This is the rear half of a small radio controller that sits on a scrubber's right grip. It must clamp there by hand. Coordinates (y, z): outward from the column, up from the grip's axis, which lies in the seam.

- Front half: corners (38, -107), (200, -107), (200, 25), (58, 25), radius 9. Screw posts at (54, -95), (186, -95), (186, 13), (130, -40). Two half-round cuts take the front of the grip, near y 55 and at y 150.
- Grip: 32 across, ending at y 169.
- Trigger: 8 mm rod at z -27, entering from the column and moving a few millimetres. A finger blade under it, 6 mm thick, reaches down to z -36 and must pass the wall too.
- Inside: board, holes 61 x 37 round (101, -69).
- End wall: 15 mm switch at z -70, on the seam.
- Outside: keypad 50 x 70 at (96, -55); battery 48 x 70, M3 screws at (171, -30 ±12). Both need leads through the wall.

Wet hands, the odd knock. 500 a year.

A shell with posts, saddles and many holes is an injection moulding; I use ABS with a 2.5 mm wall and 2 degrees of draft. The grip fills 16 mm behind the seam, so the half is 22 mm deep, which leaves 3.5 mm between grip and wall.

The grip lies in two half-round cuts of 32.4 mm, one in the wall toward the column and one in a rib at y 150; the front half has the same two. That wide spacing keeps the controller from rocking. Between them, at y 112, an outside boss 8 mm high holds a melted-in M6 insert for a star knob, whose stud presses the grip into the front half's cuts. The long screws between the halves carry that force. The insert goes in from inside against a shoulder, so tightening can't push it out.

Four bosses, 6 mm high, carry the board. Long screws pass through 4 mm holes into the front half's posts. Two 8 mm holes lead the wires in, hidden under keypad and battery.

CAD program (build123d, mm):

```python
"""Controller back. x runs from the seam toward the keypad, y outward from the column's axis.
The grip's axis lies at z 980, so every z here is 980 more than in the brief."""

import functools
import math
from build123d import *

SIDES = (1, -1)  # above, below
CLEAR = {3: 3.4, 4: 4.5, 5: 5.5, 6: 6.6, 8: 9}  # clearance holes
BOSS = 8
DRAFT, PIN_DRAFT = 1, 0.55
WALL = 2.5  # moulded wall
BOARD_EDGE = 4.5
HANDLE_BOARD = (70, 46)
BAR_Z = 980
GRIP_D = 32
TRIGGER_Z = 953
CONTROLLER = [(38, 873), (200, 873), (200, 1005), (58, 1005)]
CONTROLLER_FRONT, CONTROLLER_BACK, CROWN_R = -36, 22, 270
CONTROLLER_SCREWS = [(54, 885), (186, 885), (186, 993), (130, 940)]
HANDLE_BOARD_AT, HANDLE_PACK_AT, HANDLE_SWITCH_Z = (101, 911), (171, 950), 910
KNOB_Y = 112
KNOB_BOSS = 8


def outline(points, radius=0):
    """A polygon; a third number rounds that corner, radius all the others."""
    turn = sum(a[0] * b[1] - b[0] * a[1] for a, b in zip(points, [*points[1:], points[0]]))
    points = points if turn > 0 else points[::-1]
    face = Face(Wire.make_polygon([p[:2] for p in points]))
    for p in points:
        if r := p[2] if len(p) > 2 else radius:
            face = face.fillet_2d(r, [face.vertices().sort_by_distance((*p[:2], 0))[0]])
    return face


def bores(starts, way, d, length):
    """Holes that run one way from these points, in the piece that is being built."""
    add([rod(p, way, d, length) for p in starts], mode=Mode.SUBTRACT)


def cored(starts, way, d, length):
    """Moulded holes of this mean diameter, which narrow along their way."""
    draft = length / 2 * math.tan(math.radians(PIN_DRAFT))
    add([Solid.make_cone(d / 2 + draft, d / 2 - draft, length, Plane(origin=p, z_dir=way)) for p in starts], mode=Mode.SUBTRACT)


def rod(at, way, d, length):
    return Solid.make_cylinder(d / 2, length, Plane(origin=at, z_dir=way))


def grid(width, height, centre=(0, 0)):
    return [(centre[0] + i * width / 2, centre[1] + j * height / 2) for i in (-1, 1) for j in (-1, 1)]


def board_holes(size):
    return grid(size[0] - 2 * BOARD_EDGE, size[1] - 2 * BOARD_EDGE)


def bosses(points, plane, height, d=BOSS, pilot=0, depth=0):
    """Drafted bosses that stand on a plane, with a blind pilot hole in each tip."""
    root = d / 2 + height * math.tan(math.radians(DRAFT))
    add([Solid.make_cone(root, d / 2, height, Plane(plane.from_local_coords(p), z_dir=plane.z_dir)) for p in points])
    if pilot:
        cored([plane.from_local_coords((*p, height)) for p in points], -plane.z_dir, pilot, depth)


@functools.cache
def controller_body(way, inset=0):
    """The front (-1) or back (1) half, from the seam in the handlebar's plane."""
    depth = CONTROLLER_BACK if way > 0 else -CONTROLLER_FRONT
    with BuildPart(mode=Mode.PRIVATE) as half:
        with BuildSketch(Plane.YZ.offset(-way * inset)):
            add(outline(CONTROLLER, 9))
            if inset:
                offset(amount=-inset)
        extrude(amount=way * (depth + (way < 0) * 5), taper=2)
        if way < 0:
            middle = (CONTROLLER[0][0] + CONTROLLER[1][0]) / 2
            add(rod((CONTROLLER_FRONT + CROWN_R, middle, 860), (0, 0, 1), 2 * (CROWN_R - inset), 170), mode=Mode.INTERSECT)
        fillet(half.faces().sort_by(Axis.X)[-(way > 0)].edges(), 4 - inset)
    return half.part


CONTROLLER_RIB = 150
HANDLE_BOARD_HOLES = [(HANDLE_BOARD_AT[0] + y, HANDLE_BOARD_AT[1] + z) for y, z in board_holes(HANDLE_BOARD)]
HANDLE_PACK_SCREWS = [(HANDLE_PACK_AT[0], HANDLE_PACK_AT[1] + side * 12) for side in SIDES]


def controller_notches():
    """For the grip, the trigger and the switch."""
    trigger = outline([(-6, TRIGGER_Z - 11.5), (0, TRIGGER_Z - 12), (6, TRIGGER_Z - 11.5), (6, TRIGGER_Z + 7.5), (0, TRIGGER_Z + 8), (-6, TRIGGER_Z + 7.5)])
    return [rod((0, 30, BAR_Z), (0, 1, 0), GRIP_D + 0.4, CONTROLLER_RIB - 25), Solid.extrude(Plane.XZ.offset(-30) * trigger, (0, 36, 0)),
            rod((0, CONTROLLER[1][0] - 6, HANDLE_SWITCH_Z), (0, 1, 0), 15.2, 10)]


def controller_half(way):
    """What both halves share: the shell, its bosses and a saddle for the grip."""
    with BuildPart(mode=Mode.PRIVATE) as half:
        with BuildSketch(Plane.YZ):
            with Locations((CONTROLLER_RIB, BAR_Z)):
                Rectangle(1.6, 40)
        extrude(amount=way * 40, taper=-0.5)
        add([Solid.make_cone(BOSS / 2, BOSS / 2 + 0.5, 40, Plane((0, y, z), z_dir=(way, 0, 0))) for y, z in CONTROLLER_SCREWS])
        add(controller_body(way, WALL / 2), mode=Mode.INTERSECT)
        add(controller_body(way) - controller_body(way, WALL))
        add(controller_notches(), mode=Mode.SUBTRACT)
    return half.part


def insert_seat():
    """The knob's insert goes in from inside, against a shoulder."""
    return Solid.make_cone(3.55, 3.45, 8.2, Plane((CONTROLLER_BACK - WALL, KNOB_Y, BAR_Z), z_dir=(1, 0, 0)))


floor = Plane((CONTROLLER_BACK - WALL, 0, 0), x_dir=(0, 1, 0), z_dir=(-1, 0, 0))
with BuildPart() as back:
    add(controller_half(1))
    bosses([(y, -z) for y, z in HANDLE_BOARD_HOLES], floor, 6, 6.5, 2.3, 7)
    bosses([(KNOB_Y, BAR_Z)], Plane.YZ.offset(CONTROLLER_BACK), KNOB_BOSS, 12)
    add(insert_seat(), mode=Mode.SUBTRACT)
    bores([(CONTROLLER_BACK, KNOB_Y, BAR_Z)], (1, 0, 0), 6.2, KNOB_BOSS)
    cored([(0, y, z) for y, z in CONTROLLER_SCREWS], (1, 0, 0), 4, CONTROLLER_BACK)
    bores([(CONTROLLER_BACK - WALL - 1, y, z) for y, z in HANDLE_PACK_SCREWS], (1, 0, 0), CLEAR[3], 5)
    bores([(CONTROLLER_BACK - WALL - 1, y, z) for y, z in (HANDLE_PACK_AT, (100, 950))], (1, 0, 0), 8, 5)  # leads of pack and keypad

result = back.part
```
